- Lowest piece of the welded pedestal under a robot arm; it joins the column to the carriage's deck.
- Datum: the column's axis on the deck.
- Above: a 241.3 mm square tube with a 9.5 mm wall, and four 12.7 mm ribs at x = ±58, which reach out to y = ±181.
- Below: a ground steel face with eight M16 threads, at x = ±160 with y = -105, 0 and 105, and at (0, ±160). Two 10 mm dowels stand 12.5 mm proud at (160, -160) and (-160, 160).
- Other gear stands at x = -207 and x = 238; the deck ends at y = ±240.
- The arm tips it with up to about 4.8 kN m either way: the shoulder drive's peak of 2.7 kN m, and the sideways push of about 2.7 kN that the arm's mass, some 1 m out, then gives at the shoulder, 0.78 m above the deck. It turns it with up to 2.7 kN m.
- It must seat flat after welding. 150 a year.

Tipping pulls the worst M16 screw with only about 4.4 kN, if the plate turns about its edge. Strength is therefore not the question; a flat seat is.

I start from 25.4 mm S235 plate, plasma-cut to 380 mm square. That covers the ribs by 9 mm and stays clear of the gear on both sides. Welding pulls it out of flat, so the underside is ground afterwards, which leaves 24.95 mm. Only then are the holes drilled and reamed in a jig, so that they are true to the finished face.

The screws have 17.5 mm clearance holes, because the dowels set the place. The dowel holes are blind and 13 mm deep, 0.5 mm more than the dowels need. They lie at opposite corners, 453 mm apart, which holds the turn best. A 150 mm hole in the middle lies inside the column. The outline's edges are broken by 0.3 mm for the hand; the 150 mm hole and the screw holes are only deburred, so that nothing lifts the seat.

CAD program (build123d, mm):

```python
"""Pedestal foot."""

import math
from collections import defaultdict, namedtuple
from build123d import *

PLATE_25 = 25.4
CLEARANCE = {3: 3.4, 4: 4.5, 5: 5.5, 6: 6.6, 8: 9, 10: 11, 12: 13.5, 16: 17.5, 24: 26}
PRESS = 0.03  # a hole into which a dowel is pressed is reamed so much under; the other end slips into H7
BIG_DOWEL = (10, 24)
GROOVE_W, GROOVE_DEPTH = 3.2, 1.5  # squeezes a 2 mm O-ring by a quarter
LEAD_IN = 0.6  # chamfer at the mouth of every seat
EDGE_BREAK = 0.3  # on the cut edges of panels and plates that are too big to tumble, and are dressed by hand before coating
REAMER_ROOM = 0.55  # a drill goes so much deeper than the reamer after it


def grid(across, along):
    return [(a, b) for a in across for b in along]


def both(size, centre=0):
    return (centre - size, centre + size)


def row(first, pitch, count):
    return [first + k * pitch for k in range(count)]


GRIND = 0.45
PEDESTAL = 380
PEDESTAL_T = PLATE_25 - GRIND
PEDESTAL_SCREWS = grid(both(160), row(-105, 105, 3)) + grid([0], both(160))
PEDESTAL_DOWELS = [(160, -160), (-160, 160)]
CUT = Mode.SUBTRACT
X, Y, Z = Vector(1, 0, 0), Vector(0, 1, 0), Vector(0, 0, 1)
AXES = {"X": (X, Y, Z), "Y": (Y, X, Z), "Z": (Z, X, Y)}
SKETCH_PLANE = {"X": Plane.YZ, "Y": Plane.XZ, "Z": Plane.XY}


def sign(way):
    return 1 if way[0] == "+" else -1


def spot(way, level, at=(0, 0)):
    """The plane at a place on a face, with its z out of the face."""
    normal, u, v = AXES[way[1]]
    return Plane(normal * level + u * at[0] + v * at[1], x_dir=u, z_dir=normal * sign(way))


def outline(*corners):
    """A polygon through corners (a, b), or (a, b, radius) where one is rounded."""
    points, runs = [Vector(c[0], c[1]) for c in corners], []
    for k, corner in enumerate(corners):
        here = points[k]
        if len(corner) == 2:
            runs.append([here])
            continue
        back, on = (points[k - 1] - here).normalized(), (points[(k + 1) % len(points)] - here).normalized()
        half, radius = math.radians(back.get_angle(on)) / 2, corner[2]
        leg = radius / math.tan(half)
        runs.append([here + back * leg, here + (back + on).normalized() * (radius / math.sin(half) - radius), here + on * leg])
    return joined(runs)


def joined(runs):
    """The face inside a row of points and three-point arcs, with straight lines between them."""
    edges = []
    for run, following in zip(runs, runs[1:] + runs[:1]):
        if len(run) == 3:
            edges.append(Edge.make_three_point_arc(*run))
        if (following[0] - run[-1]).length > 1e-6:
            edges.append(Edge.make_line(run[-1], following[0]))
    return Face(Wire(edges))


def rectangle(across, along, radius=0):
    corners = [(across[0], along[0]), (across[1], along[0]), (across[1], along[1]), (across[0], along[1])]
    return outline(*[(*c, radius) if radius else c for c in corners])


def disc(d, at=(0, 0)):
    return Face(Wire.make_circle(d / 2, Plane((*at, 0))))


def placed(axis, level, sketch):
    return (SKETCH_PLANE[axis] * sketch).moved(Location(AXES[axis][0] * level))


def prism(axis, sketch, low, high, mode=Mode.ADD):
    """Extrudes a sketch, or a list of them, along an axis."""
    extrude([placed(axis, low, s) for s in (sketch if isinstance(sketch, list) else [sketch])], amount=high - low, dir=AXES[axis][0], mode=mode)


def sleeve(bore, d, low, high):
    return [(bore / 2, low), (d / 2, low), (d / 2, high), (bore / 2, high)]


Holes = namedtuple("Holes", "way level at d depth pitch reamed sink", defaults=(0, False, 0))
Seat = namedtuple("Seat", "way floor at d height mouth", defaults=(None,))  # mouth: the level at which a fit has its lead-in
Chamfer = namedtuple("Chamfer", "way level at d")  # the lead-in of a bore that is cut from its other end
Groove = namedtuple("Groove", "way level at bore")  # for an O-ring of that bore, in a face
Flat = namedtuple("Flat", "way floor across along height radius", defaults=(10,))


def cleared(way, level, at, size, wall):
    return Holes(way, level, at, CLEARANCE[size], wall + 0.5)


def doweled(way, level, at, pressed):
    """Holes for the large dowels."""
    d, length = BIG_DOWEL
    return Holes(way, level, at, d - PRESS * pressed, length / 2 + (not pressed), reamed=True, sink=d + 1)


def drill_of(holes):
    """The drill's diameter, and how deep its full diameter goes."""
    if holes.pitch:
        return round(holes.d - holes.pitch + 0.01, 1), holes.depth + 2 * holes.pitch
    return (round(holes.d - (0.2 if holes.d <= 13 else 0.5), 1), holes.depth + REAMER_ROOM) if holes.reamed else (holes.d, holes.depth)


def machine(features):
    """Cuts holes, seats and flats into the piece that is being built."""
    for f in features:
        if isinstance(f, Flat):
            prism(f.way[1], rectangle(f.across, f.along, f.radius), *sorted((f.floor, f.floor + f.height * sign(f.way))), CUT)
            continue
        r = f.bore / 2 + 1 if isinstance(f, Groove) else f.d / 2
        if isinstance(f, Groove):
            level, profile = f.level, sleeve(2 * r - GROOVE_W, 2 * r + GROOVE_W, -GROOVE_DEPTH, 0)
        elif isinstance(f, Chamfer):
            level, profile = f.level, [(0, 0), (r + LEAD_IN, 0), (r - LEAD_IN, -2 * LEAD_IN), (0, -2 * LEAD_IN)]
        elif isinstance(f, Seat):
            level, profile = f.floor, [(0, 0), (r, 0), (r, f.height), (0, f.height)]
            if f.mouth is not None:
                deep = abs(f.mouth - f.floor)
                profile = [(0, 0), (r, 0), (r, deep - LEAD_IN), (r + LEAD_IN, deep), (0, deep)]
        else:
            level, (drill, deep) = f.level, drill_of(f)
            mouth = [(f.sink / 2, 0), (r, r - f.sink / 2)] if f.sink else [(r, 0)]
            step = [(drill / 2, -f.depth), (drill / 2, -deep)] if deep > f.depth else []
            profile = [(0, 0), *mouth, (r, -f.depth), *step, (0, -deep - 0.3 * drill)]
        cutter = Solid.revolve(Plane.XZ * outline(*profile), 360, Axis.Z)
        with Locations(*[spot(f.way, level, p).location for p in f.at]):
            add(cutter, mode=CUT)


def plate(axis, sketch, low, high, features=(), openings=()):
    """A flat piece: its outline, its openings, and what is machined in it."""
    with BuildPart() as part:
        prism(axis, sketch, low, high)
        if openings:
            prism(axis, list(openings), low, high, CUT)
        machine(features)
    return part.part


def pedestal_plate(low, high, features=()):
    return plate("Z", rectangle(both(PEDESTAL / 2), both(PEDESTAL / 2), 8), low, high, features, [disc(150)])


PEDESTAL_FOOT_CUTS = [cleared("-Z", 0, PEDESTAL_SCREWS, 16, PEDESTAL_T), doweled("-Z", 0, PEDESTAL_DOWELS, False)]
blank = pedestal_plate(0, PEDESTAL_T, PEDESTAL_FOOT_CUTS)
thickness = PEDESTAL_T
size = EDGE_BREAK

with BuildPart() as part:
    add(blank)
    normals = defaultdict(list)
    for face in part.faces():
        for edge in face.edges():
            normals[edge].append(face.normal_at(edge @ 0.5))
    chamfer([edge for edge, (a, *b) in normals.items() if b and abs(a.dot(b[0])) < 0.1 and not edge.is_closed and abs(edge.length - thickness) > 0.01], size)

result = part.part
```
